A code-reading camera looks straight up through the middle of a robot's turntable, and this part holds it on the turntable's axis. It goes on top of a steel frame with a round opening of 110 mm, inside a slewing ring with a bore of 294 mm; the turning deck is 40 mm above the frame and has a round opening of 140 mm. The camera weighs 130 g and is 44 mm square and 34 deep behind its front face, with four M3 threads there on a 34 mm square. Its lens is 26 mm across and stands out 18 mm. It must come out upward for service, and 800 are made a year.

Hung below the plate, the camera's body drops into the frame's opening and only the lens stands up. The lens then ends 18 mm above the frame, 22 short of the deck.

The part is a disc of 2 mm S235, 136 mm across, so it rests on 13 mm of frame all round and still comes out through the deck's opening, with 2 mm to spare all round. For 130 g that is ample, and a laser cuts it in one go, with no bends.

A 27 mm hole lets the lens through with 0.5 mm to spare. Four 3.4 mm holes take the camera's screws. Two 4.5 mm holes on a 122 mm circle take M4 screws into the frame, driven from above, so plate and camera lift out together. It is painted black.

CAD program (CadQuery, mm):

```python
"""Camera plate."""

import math
import cadquery as cq


def sin(angle):
    return math.sin(math.radians(angle))


def cos(angle):
    return math.cos(math.radians(angle))


def circle_of(across, count, start=0):
    """Points evenly spaced on a bolt circle."""
    return [(across / 2 * cos(start + 360 * k / count), across / 2 * sin(start + 360 * k / count)) for k in range(count)]


def corners(long, wide, x=0, y=0):
    """The four points of a rectangular screw pattern."""
    return [(x + i * long / 2, y + j * wide / 2) for i in (1, -1) for j in (1, -1)]


CLEAR = {3: 3.4, 4: 4.5, 5: 5.5, 6: 6.6, 8: 9, 10: 11}  # ISO 273, medium
EYE_PLATE_D, EYE_PLATE_T, EYE_PLATE_SCREWS = 136, 2, circle_of(122, 2)
CAMERA_LENS = 26
CAMERA_SCREWS = corners(34, 34)

plate = cq.Workplane("XY").circle(EYE_PLATE_D / 2)
for d, points in ((CAMERA_LENS + 1, [(0, 0)]), (CLEAR[3], CAMERA_SCREWS), (CLEAR[4], EYE_PLATE_SCREWS)):
    plate = plate.pushPoints(points).circle(d / 2)

result = plate.extrude(EYE_PLATE_T)
```
